If a limit switch fails, a 12 kg head reaches the end of its beam at 500 mm/s with its motor still pushing at 150 N. A rubber buffer, 15 mm in diameter and 15 mm high with a 10 mm M4 stud, has to catch it. Design what holds the buffer.

The part sits on a 2.5 mm aluminium tray on top of the beam. Under the tray runs a T-slot that takes M5 nuts anywhere along it. The tray ends 12 mm in front of the slot's centre line, and from there on the beam stays 2 mm below the tray's top. The buffer's axis lies parallel to the slot, 21 mm in front of its centre line and 6 mm above the tray, where the head's end face passes. From the plane on which the buffer seats you have 147 mm along the beam, away from the head. A cable lies 21 mm behind the slot's line.

Each beam needs a stop at both ends, 120 a year in all. I'd like one part for both.

The head brings ½ x 12 x 0.5² = 1.5 J. If the rubber gives 5 mm, the motor adds 150 x 0.005 = 0.75 J, so the mean force is 450 N and the peak about 900 N. That force acts 21 mm beside the screws, so it twists the part by 18.9 N m.

I answer the twist with length. A 145 mm bar nearly fills the room and sets its two M5 screws 110 mm apart, so the twist puts only 172 N sideways on each. Along the slot each takes 450 N, so friction has to hold about 480 N a screw. At a coefficient of 0.15 that takes 3.2 kN of clamping, which is to be tested.

The bar is 6061-T6 flat, 35 x 12 mm, sawn to length. At 12 mm the buffer's axis falls in mid-thickness, and the screw heads sink flush with 6.5 mm of metal below. It reaches 27 mm forward, past the buffer's axis, and 8 mm back, clear of the cable.

Both ends have an M4 hole 13 mm deep for the 10 mm stud. The same bar then serves either end of the beam.

CAD program (CadQuery, mm):

```python
"""Stop bar. Lies on the tray at z = 0 and reaches forward, along +y, into the head's way. Either end takes the buffer."""

import cadquery as cq

SIDES = (-1, 1)

CLEAR = {3: 3.4, 4: 4.5, 5: 5.5, 6: 6.6, 8: 9}
COUNTERBORE, HEAD_SINK = {3: 6.5, 4: 7.8, 5: 9.5, 6: 11}, 0.5
BUMPER_AT = (21, 12)
BUMPER_TAP = 13
STOP_BAR, STOP_BAR_FOOT, STOP_BAR_SCREWS = (145, 35, 12), 8, (-55, 55)

long, wide, t = STOP_BAR
bar = (
    cq.Workplane("XY", origin=(0, -STOP_BAR_FOOT, 0))
    .box(long, wide, t, centered=(True, False, False))
    .faces(">Z")
    .workplane(origin=(0, 0, t))
    .pushPoints([(x, 0) for x in STOP_BAR_SCREWS])
    .cboreHole(CLEAR[5], COUNTERBORE[5], 5 + HEAD_SINK)
)
for s in SIDES:
    bar = bar.cut(
        cq.Workplane("YZ", origin=(s * long / 2, BUMPER_AT[0], t / 2))
        .circle(4 / 2)
        .extrude(-s * BUMPER_TAP)
    )

result = bar
```
